This link is one of those that let a glass lifter tilt from level to upright. It joins a 20 mm pin on the lifting arm to a 20 mm pin on the yoke, 172 mm apart and parallel.

It swings between the arm's plate and the yoke's cheek, whose faces are 13.5 mm apart. Each end turns on a flanged bush: 23 mm outside, 11.5 mm long overall, with a 30 mm flange 1.5 mm thick. The arm-end flange must face the arm's plate, the yoke-end flange the cheek.

At the end of its swing the link's edge lands on a screw head 16 mm in diameter, 50 mm along from the arm pin and centred 28 mm to the side of the line through the pins.

The pull is up to 7 kN. Swinging is by hand, outdoors, with no greasing. 300 a year.

A flat bar does this job, since the pull runs along the line between the pins. I cut it from 9.5 mm S355 plate. In the 13.5 mm space that leaves 2 mm on each side, and the 1.5 mm flanges run there as thrust faces with 0.5 mm to spare.

The stop fixes the width: the screw head's near edge is 28 - 8 = 20 mm from the centre line, so the bar is 40 mm wide with straight sides and lands there squarely. The ends are rounded about the pins.

The weakest section is across a bush hole: (40 - 23) x 9.5 mm, less the countersink, is 160 mm², so 7 kN gives 44 MPa.

Both holes are reamed to 23 mm after laser cutting, because a cut edge is too rough for a pressed bush. Each has a 1.5 mm countersink on the side the bush enters: one face at the arm's end, the other at the yoke's, as the flanges require.

The part in build123d (millimetres):

```python
"""Long link."""

from build123d import *

PLATE_10 = 9.53
LONG_LINK = 172
LONG_LINK_W = 40
BUSH_OD = 23
BUSH_WALL = 1.5
length = LONG_LINK
width = LONG_LINK_W

with BuildPart() as bar:
    with BuildSketch(), Locations((length / 2, 0)):
        SlotCenterToCenter(length, width)
    extrude(amount=PLATE_10)
    with Locations(Rot(180, 0, 0), (length, 0, PLATE_10)):
        CounterSinkHole(BUSH_OD / 2, BUSH_OD / 2 + BUSH_WALL, counter_sink_angle=90)

result = bar.part
```
